- Closes the filler of a 45 L pesticide tank; opened by a gloved hand many times a day.
- Datum: the filler's lip, a flat ring from 96 to 103 mm diameter. Depths run down.
- Neck: 110 mm outside. Four cams reach 117 mm diameter, with their undersides at depth 12. Each has a 2.6 mm lead-in ramp, a click and a stop, and locks in a 61° turn.
- The neck's shoulder begins at depth 33.
- Gasket: foam ring, 88 x 107 mm and 7 mm thick, to be squeezed to 5 mm.
- A snap-in vent valve needs a 12 mm hole in the centre.
- Load: if the full tank tips over, 0.6 m of liquid pushes with about 43 N.
- 3,000 a year.

Polypropylene resists the chemicals and moulds cheaply. The load is small: 43 N over four lugs is 11 N each, besides the soft gasket's squeeze, so grip and sealing decide the shape.

Four lugs, 14 mm wide and 3 mm thick, hook 3 mm under the cams. Lugs inside a skirt normally need a collapsing core. Here the mould reaches their backs through four windows in the top, so it simply opens and shuts. The windows lie outside the gasket and let no liquid out.

The top's underside sits 5 mm above the lip, which sets the gasket's squeeze. A thin spigot inside the gasket holds it in place when the cap is off.

The skirt is 3 mm thick and ends at depth 32, 1 mm above the neck's shoulder. Twelve ribs outside give a wet glove its hold, and a rim at the foot, 133 mm across, stiffens the open end.

The model, in CadQuery:

```python
"""Tank cap. z runs up from the outer face of its top; the filler's lip lies at z = -8."""

import math
import cadquery as cq

NECK_LIP = 8
NECK_OD = 110
CAP_D = 130
CAP_H = 40
CAP_LUGS = 4
LUG_Z = -20
LUG_W = 14
CAM_R = 58.5


def tan(a):
    return math.tan(math.radians(a))


def rib(root, z0, tip, z1):
    """A block between two rectangles (x0, x1, width), each centred on the x axis."""
    return (
        cq.Workplane("XY", origin=(0, 0, z0))
        .moveTo((root[0] + root[1]) / 2, 0)
        .rect(root[1] - root[0], root[2])
        .workplane(offset=z1 - z0)
        .moveTo((tip[0] + tip[1]) / 2, 0)
        .rect(tip[1] - tip[0], tip[2])
        .loft(ruled=True)
    )


def pad(x0, x1, width, z0, z1, draft):
    """A drafted pad or pocket."""
    inset = abs(z1 - z0) * tan(draft)
    return rib((x0, x1, width), z0, (x0 + inset, x1 - inset, width - 2 * inset), z1)


def spun(part, count, start=0):
    """A pattern of parts about z."""
    solid = part.val()
    return cq.Workplane("XY").polarArray(0, start, 360, count).eachpoint(lambda loc: solid.moved(loc))


CAP_TOP, CAP_ROOM, GASKET_D = 3, CAM_R + 0.5, (90, 107)  # as fitted: the gasket's 88 mm bore is stretched over a spigot in the cap


def cap_windows():
    """The mould reaches the back of each lug through the cap's top, outside the gasket."""
    return spun(pad(NECK_OD / 2 + 0.4, CAP_ROOM + 0.3, LUG_W + 0.2, LUG_Z, 0, -0.7), CAP_LUGS)


r, skirt, spigot = CAP_D / 2, CAP_ROOM + 3, GASKET_D[0] / 2
cap = (
    cq.Workplane("XZ")
    .polyline([
        (6, 0),
        (skirt, 0),
        (skirt + 0.6, -CAP_H),
        (CAP_ROOM + 0.5, -CAP_H),
        (CAP_ROOM, -CAP_TOP),
        (spigot + 0.1, -CAP_TOP),
        (spigot, -NECK_LIP - 2),
        (spigot - 1.8, -NECK_LIP - 2),
        (spigot - 2, -CAP_TOP),
        (6, -CAP_TOP),
    ])
    .close()
    .revolve(360, (0, 0, 0), (0, 1, 0))
)
cap = cap.edges("%CIRCLE").filter(lambda e: abs(e.radius() - skirt) < 0.01).fillet(1.5)
cap = cap.edges("%CIRCLE").filter(lambda e: abs(e.radius() - CAP_ROOM) < 0.01).fillet(1)

cap = cap.union(spun(rib((skirt - 1, r + 1, 3), -CAP_H, (skirt - 1, r - 1, 2.2), -3), 12, 15))
cap = cap.union(spun(pad(38, 53, 2, 0, 1.5, 5), 12, 15))
cap = cap.union(
    cq.Workplane("XY", origin=(0, 0, -CAP_H)).circle((CAP_D + 3) / 2).circle(skirt - 1).extrude(2.5)
)
cap = cap.union(spun(pad(NECK_OD / 2 + 0.5, CAP_ROOM + 1.5, LUG_W, LUG_Z, LUG_Z - 3, 1), CAP_LUGS))
cap = cap.cut(cap_windows())

result = cap
```
